- Cools eight power transistors on the underside of a drone's speed controller.
- Datum: the centre of the transistors' lower faces, x forward, z up.
- Transistors: 5 mm along x by 6 mm along y, centred at x = ±2.9 and ±8.7, y = ±15.2. A heat-conducting pad, 0.5 mm thick and adhesive on both faces, lies between.
- The deck's top face is at z = -3.5. It has a window of 25 × 18 mm at the centre, and so has a second plate, whose underside is at z = -16. Nothing may hang below that.
- Four silicone grommets, 7.4 mm across, carry the board on the deck at x = ±15.25, y = ±15.25.
- Heat from the whole board: about 12 W in a loaded hover. Air up to 40 °C, stirred by the rotors.
- Needed: 2,000 a year.

The deck leaves only 3 mm under the pad, too little for useful fins, but the window opens to free air. So the sink has two fin heights. Six fins in the middle are 9 mm long and hang through the window, 15 mm wide in all, with 1.5 mm on each side. The other eight are 1 mm long and stay 0.8 mm above the deck.

A base of 22.5 × 37.4 mm just covers all eight transistors and stays 0.3 mm clear of the grommets at each end. It is 1.2 mm thick and carries heat inward from the two outer rows to the long fins. These add 6 × 2 × 9 × 22.5 = 2,430 mm² of surface. Their tips end 10.7 mm below the transistors, 5.3 mm above the second plate's underside.

All fins run one way, so the section is extruded in 6063 aluminium and sawn to length, which suits 2,000 a year better than milling fourteen fins. The pad's adhesive holds it, so it has no screw holes. The temperature must be measured in flight.

The part in build123d (millimetres):

```python
"""Heat sink."""

import math
from build123d import *

SINK_L = 22.5
SINK_BASE = 1.2
FINS = 14
FIN_PITCH = 2.8
FIN_T = 1
SHORT_FIN_H, LONG_FIN_H, LONG_FINS = 1, 9, 6  # the long ones hang through the deck's window into open air
SINK_W = (FINS - 1) * FIN_PITCH + FIN_T


def rounded(corners):
    """A face through corners (x, y) or (x, y, radius)."""
    edges, ends = [], []
    for before, corner, after in zip(corners[-1:] + corners[:-1], corners, corners[1:] + corners[:1]):
        at, radius = Vector(corner[:2]), corner[2] if len(corner) > 2 else 0
        back, on = (Vector(before[:2]) - at).normalized(), (Vector(after[:2]) - at).normalized()
        half = math.radians(back.get_angle(on)) / 2
        ends.append((at + back * (radius / math.tan(half)), at + on * (radius / math.tan(half))))
        if radius:
            edges.append(Edge.make_three_point_arc(ends[-1][0], at + (back + on).normalized() * (radius / math.sin(half) - radius), ends[-1][1]))
    edges += [Edge.make_line(a[1], b[0]) for a, b in zip(ends, ends[1:] + ends[:1]) if (a[1] - b[0]).length > 1e-6]
    face = Face(Wire(edges))
    return face if face.normal_at().Z > 0 else -face


def sink_section():
    """Corners (y, z, radius) of the extrusion; z = 0 is the face that takes the gap pad."""
    corners = [(SINK_W / 2, 0), (-SINK_W / 2, 0)]
    for k in range(FINS):
        y, tip = k * FIN_PITCH - SINK_W / 2, SINK_BASE + (LONG_FIN_H if abs(2 * k + 1 - FINS) < LONG_FINS else SHORT_FIN_H)
        corners += [(y, -SINK_BASE)] * (k > 0) + [(y, -tip), (y + FIN_T, -tip)] + [(y + FIN_T, -SINK_BASE)] * (k < FINS - 1)
    return [(y, z, 0.4) for y, z in corners]


with BuildPart() as sink:
    with BuildSketch(Plane.YZ):
        add(rounded(sink_section()))
    extrude(amount=SINK_L / 2, both=True)

result = sink.part
```
